Each rotor of a small flying toy has a gear on the lower end of its shaft, driven by a pinion beside it. Heights are from the shaft's lower end, upward.

- Shaft end: 1.3 mm, knurled, up to 3.0 mm; then it widens to 1.5 mm.
- A fixed bush begins at 3.4 mm. The gear must leave about 0.2 mm to it, with no gauge used in assembly.
- Pinion: nylon, 11 teeth, module 0.3, 20°, profile shift +0.35, from -0.5 to 2.9 mm, with its axis 8.85 mm away.
- A 2 mm axle crosses below; its top is at -2 mm.
- Torque at the shaft: 3.8 mN m, 5.6 at peak, at 7,000 rpm.
- Runs dry. Every tenth of a gram counts.
- 400,000 a year, four to a toy.

An 11-tooth pinion at 8.85 mm with module 0.3 calls for 48 teeth, shifted by -0.35 to suit. The tips are 0.03 mm longer than standard, so the mesh survives centres that stray a little. Moulded acetal runs dry against the nylon pinion. The tooth load is only 5.6 / 7.2 = 0.8 N, so a 2 mm face is ample.

The bore is blind. The gear is pressed up until the shaft's end meets a floor 0.8 mm thick, which puts the hub's top at 3.2 mm and leaves the 0.2 mm without measuring. Below, the hub still clears the axle by 1.2 mm. The bore is 1.24 mm, so the knurl bites.

Between hub and rim the web is thinned to 1 mm and has five holes of 2.4 mm. Together these save about 0.17 g a gear.

The part in CadQuery (millimetres):

```python
"""Rotor gear."""

import math
import cadquery as cq

MODULE, SHIFT, BACKLASH, FACE = 0.3, 0.35, 0.06, 2
LONG_TIP = 0.1  # modules more on the wheels' teeth, for centres that stray
ROTOR_TEETH = 48
GRIP = 0.06
DECK_Z = 26.4
SHAFT_Z = 23
STUB_D = 1.3
GEAR_Z, GEAR_FLOOR, END_PLAY = 23, 0.8, 0.2  # the floor under the shaft's end; the play between hub and bush, with the gear pressed home


def gear_outline(teeth, shift):
    """Involute teeth, one of them on +x."""
    pitch, pressure = MODULE * teeth / 2, math.radians(20)
    higher, deeper = (LONG_TIP, 0) if shift < 0 else (0, LONG_TIP)
    base, tip, root = pitch * math.cos(pressure), pitch + MODULE * (1 + shift + higher), pitch - MODULE * (1.25 - shift + deeper)

    def flank(r, k, way):
        roll = math.acos(min(base / r, 1))
        half = (math.pi / 2 + 2 * shift * math.tan(pressure) - BACKLASH / MODULE / 2) / teeth + math.tan(pressure) - pressure - math.tan(roll) + roll
        angle = 2 * math.pi * k / teeth + way * half
        return r * math.cos(angle), r * math.sin(angle)

    middle = (root + tip) / 2
    outline = cq.Workplane("XY").moveTo(*flank(root, 0, -1))
    for k in range(teeth):
        outline = (
            outline.threePointArc(flank(middle, k, -1), flank(tip, k, -1))
            .lineTo(*flank(tip, k, 1))
            .threePointArc(flank(middle, k, 1), flank(root, k, 1))
        )
        if k < teeth - 1:
            outline = outline.lineTo(*flank(root, k + 1, -1))
    return outline.close()


def bore(d, z0, z1, lead=0.3):
    """A bore along z with a lead-in at z0."""
    way = math.copysign(1, z1 - z0)
    return (
        cq.Workplane("XZ")
        .polyline([(0, z0), (d / 2 + lead / 2, z0), (d / 2, z0 + way * lead), (d / 2, z1), (0, z1)])
        .close()
        .revolve(360, (0, 0), (0, 1))
    )


top, floor = DECK_Z - END_PLAY - GEAR_Z, SHAFT_Z - GEAR_Z
recess = cq.Workplane("XY", origin=(0, 0, 1)).circle(5.8).extrude(FACE)
hub = cq.Workplane("XY", origin=(0, 0, floor - GEAR_FLOOR)).circle(1.6).extrude(top - floor + GEAR_FLOOR)
holes = cq.Workplane("XY").polarArray(3.8, 0, 360, 5).circle(1.2).extrude(FACE)

result = (
    gear_outline(ROTOR_TEETH, -SHIFT)
    .extrude(FACE)
    .cut(recess)
    .union(hub)
    .cut(holes)
    .cut(bore(STUB_D - GRIP, top, floor))
)
```
